The servo's output, gear and shaft, delivers 2.06 N m at stall. Heights are in mm above the deck's face.

A 12-tooth pinion (module 0.4, 20 degrees, shift +0.45) drives it 3.5:1 from 10.9 away, with teeth at 3.7 to 9.0. Above them, on the same axis, a 14 mm wheel fills 9.0 to 11.3. The case leaves a round room of 18.1.

Two ball bearings guide it: 6×13×3.5 at 2.1 to 5.6, inner ring on a fixed post, and 6×10×2.5 at 11.9 to 14.4, outer ring in the cover. A 6×1 O-ring follows at 14.5 to 15.6. The cover ends at 16.1. Arms fit a 25-tooth spline, 5.9 across, tapped M3, between 16.3 and 20.5. A sensor's springy blade, 3 wide and 1.56 thick, comes up through the post to 8.2 and must follow without play. A 2.02×6 pin, 6.2 off the axis, top at 11.9, takes 332 N. Dust outside, grease inside. 20,000 yearly.

Forty-two teeth follow from the ratio, and a tip of 17.4 mm just suits the case. The teeth are 5 mm wide. The lower bearing sits inside the gear, overlapping the teeth by 2 mm, and 1.3 mm of metal remains between its seat and the tooth roots.

Gear and shaft are one piece of 7075-T6 bar, with both bearing seats turned in one holding. Above the teeth the shaft is 7.3 mm, which clears the wheel beside it by 0.25 mm, then 6 mm for bearing and seal.

The spline's flutes are broached, and run out in a neck 5.3 mm across and 0.5 mm long. That is the weakest place in torsion: with the M3 thread inside, 2,060 N mm over 26 mm³ is 79 MPa, well within the alloy.

A 1.5 mm slot squeezes the sensor's blade by 0.06 mm and so takes out its play. The pin is pressed 2.7 mm deep, over a vent. Nickel, 3 µm thick, protects the teeth.

CAD program (build123d, mm):

```python
"""Output gear. Heights count from its underside, which lies 2.7 above the deck's face."""

from math import acos, cos, degrees, pi, radians, sin, tan
from typing import NamedTuple
from build123d import *

class Teeth(NamedTuple):
    """Involute teeth, as a hob cuts them."""

    module: float
    count: int
    shift: float
    tip_d: float
    backlash: float = 0

    @property
    def pitch_d(self):
        return self.module * self.count

    @property
    def root_d(self):
        return self.pitch_d - 2 * self.module * (1.25 - self.shift)

    def half_tooth(self, d):
        """Half of the angle, in degrees, that a tooth fills at diameter d."""
        rack = radians(PRESSURE_ANGLE)
        flank = acos(min(1, self.pitch_d * cos(rack) / d))
        at_pitch = (pi / 2 + 2 * self.shift * tan(rack) - self.backlash / self.module) / self.count
        return degrees(at_pitch + tan(rack) - rack - tan(flank) + flank)


LEAD_IN = 0.3
PRESSURE_ANGLE = 20
OUTPUT_TEETH = Teeth(0.4, 42, -0.19, 17.4)
TOOTH_EDGE = 0.15
OUTPUT_H = 17.8
OUTPUT_HUB_D, OUTPUT_HUB_H, OUTPUT_FACE = 15, 0.9, 5
SHOULDER_D, SHOULDER_H = 7.3, 9.2
SPLINE_TEETH, SPLINE_D, SPLINE_L, SPLINE_EDGE = 25, 5.9, 4.2, 0.45  # 25T servo spline, tapped M3
SPLINE_ROOT_D, SPLINE_CREST_D = 5.4, 5.95  # its V flanks would meet just outside the tips
NECK_D, NECK_L = 5.3, 0.5  # the broach runs out in a neck, where rolled flutes would fade
HORN_THREAD_D, HORN_THREAD_L, HORN_TAP_DRILL_D, HORN_DRILL_L, HORN_SINK_D = 3, 5.5, 2.5, 7.5, 3.8
BLADE_SLOT_L, BLADE_SLOT_W, BLADE_SLOT_DEPTH = 4.4, 1.5, 2.6
LOWER_SEAT_H, RELIEF_D, RELIEF_H = 2.9, 9, 0.3
PIN_D = 2
PIN_R = 6.2
PIN_DEPTH = 2.7
PIN_VENT_D, PIN_VENT_DEPTH = 1.6, 3.3


class Bearing(NamedTuple):
    bore: float
    outside: float
    width: float
    ring_t: float


UPPER_BEARING = Bearing(6, 10, 2.5, 0.5)
LOWER_BEARING = Bearing(6, 13, 3.5, 0.8)
JOURNAL_PRESS = 0.002
SEAT_PRESS = 0.01
UP = (Align.CENTER, Align.CENTER, Align.MIN)
DOWN = (Align.CENTER, Align.CENTER, Align.MAX)


def level(z):
    """A sketch plane at height z that faces up."""
    return Plane.XY.offset(z)


def polar(d, angle):
    return d / 2 * cos(radians(angle)), d / 2 * sin(radians(angle))


def tooth_gaps(z, teeth, narrower=0):
    """All gaps of a gear at height z, with a tooth on +x."""
    root_d = teeth.root_d + narrower
    sizes = (root_d, (root_d + teeth.tip_d) / 2, teeth.tip_d + teeth.module / 10)
    half = [180 / teeth.count - teeth.half_tooth(d) - degrees(narrower / 2 / d) for d in sizes]
    with BuildSketch() as gap:
        with BuildLine():
            left = ThreePointArc(*[polar(d, a) for d, a in zip(sizes, half)])
            right = ThreePointArc(*[polar(d, -a) for d, a in zip(sizes, half)])
            ThreePointArc(left @ 0, polar(root_d, 0), right @ 0)
            ThreePointArc(left @ 1, polar(sizes[-1], 0), right @ 1)
        make_face()
    with BuildSketch(level(z)) as gaps:
        with PolarLocations(0, teeth.count, start_angle=180 / teeth.count):
            add(gap.sketch)
    return gaps.sketch


def serration(z, count, crest_d, root_d):
    """V teeth round the axis, one of them on +x."""
    with BuildSketch(level(z)) as star:
        Polygon(*[polar(d, 180 * k / count) for k, d in enumerate(count * (crest_d, root_d))], align=None)
    return star.sketch


def half_section(*points):
    """A half section from (diameter, height) points, to be revolved about z."""
    with BuildSketch(Plane.XZ) as section:
        with BuildLine():
            Polyline(*[(d / 2, z) for d, z in points], close=True)
        make_face()
    return section.sketch


def seat(d, depth, x, z, way, lead_in=LEAD_IN, stock=0):
    """A round seat with a lead-in, its mouth at (x, 0, z); way is 1 if it runs upward, -1 if downward. Stock stays on its wall and floor."""
    bore, floor = d - 2 * stock, way * (depth - stock)
    with BuildPart() as room:
        revolve(half_section((0, 0), (d + 2 * lead_in, 0), (bore, way * (lead_in + stock)), (bore, floor), (0, floor)), Axis.Z)
    return Pos(x, 0, z) * room.part


def output_outline():
    """The output gear's turned outside as (diameter, height), from the hub's underside to the spline's tip."""
    tip_d, teeth_top, journal_d = OUTPUT_TEETH.tip_d, OUTPUT_HUB_H + OUTPUT_FACE, UPPER_BEARING.bore + JOURNAL_PRESS
    spline_z = OUTPUT_H - SPLINE_L
    neck_z = spline_z - NECK_L
    return [
        (OUTPUT_HUB_D - 2 * TOOTH_EDGE, 0), (OUTPUT_HUB_D, TOOTH_EDGE), (OUTPUT_HUB_D, OUTPUT_HUB_H),
        (tip_d - 2 * TOOTH_EDGE, OUTPUT_HUB_H), (tip_d, OUTPUT_HUB_H + TOOTH_EDGE), (tip_d, teeth_top - TOOTH_EDGE),
        (tip_d - 2 * TOOTH_EDGE, teeth_top), (SHOULDER_D, teeth_top), (SHOULDER_D, SHOULDER_H - TOOTH_EDGE), (SHOULDER_D - 2 * TOOTH_EDGE, SHOULDER_H),
        (journal_d, SHOULDER_H), (journal_d, neck_z - LEAD_IN), (journal_d - 2 * LEAD_IN, neck_z), (NECK_D, neck_z), (NECK_D, spline_z),
        (SPLINE_D, spline_z), (SPLINE_D, OUTPUT_H - SPLINE_EDGE), (SPLINE_D - 2 * SPLINE_EDGE, OUTPUT_H),
    ]


teeth_top, slot_z = OUTPUT_HUB_H + OUTPUT_FACE, LOWER_SEAT_H + RELIEF_H
with BuildPart() as gear:
    revolve(half_section((0, 0), *output_outline(), (0, OUTPUT_H)), Axis.Z)
    extrude(tooth_gaps(OUTPUT_HUB_H, OUTPUT_TEETH), OUTPUT_FACE, mode=Mode.SUBTRACT)
    with BuildSketch(level(OUTPUT_H - SPLINE_L)):
        Circle(SHOULDER_D / 2)
        add(serration(0, SPLINE_TEETH, SPLINE_CREST_D, SPLINE_ROOT_D), mode=Mode.SUBTRACT)
    extrude(amount=SPLINE_L, mode=Mode.SUBTRACT)
    # Thread for the horn screw; the stop pin's hole, with a step to seat it and a vent into the bearing's seat
    with Locations((0, 0, OUTPUT_H)):
        CounterSinkHole(HORN_THREAD_D / 2, HORN_SINK_D / 2, HORN_THREAD_L, counter_sink_angle=90)
        Hole(HORN_TAP_DRILL_D / 2, HORN_DRILL_L)
    add(seat(PIN_D, PIN_DEPTH, PIN_R, teeth_top, -1), mode=Mode.SUBTRACT)
    with Locations((PIN_R, 0, teeth_top)):
        Cylinder(PIN_VENT_D / 2, PIN_VENT_DEPTH, align=DOWN, mode=Mode.SUBTRACT)
    # Seat of the lower bearing, and the slot that drives the potentiometer, with a lead-in for its blade
    add(seat(LOWER_BEARING.outside - SEAT_PRESS, LOWER_SEAT_H, 0, 0, 1), mode=Mode.SUBTRACT)
    Cylinder(RELIEF_D / 2, slot_z, align=UP, mode=Mode.SUBTRACT)
    with BuildSketch(level(slot_z)):
        SlotOverall(BLADE_SLOT_L, BLADE_SLOT_W)
    extrude(amount=BLADE_SLOT_DEPTH, mode=Mode.SUBTRACT)
    chamfer(gear.faces().filter_by(Plane.XY).sort_by_distance((0, 0, slot_z))[0].inner_wires()[0].edges(), LEAD_IN)

result = gear.part
```
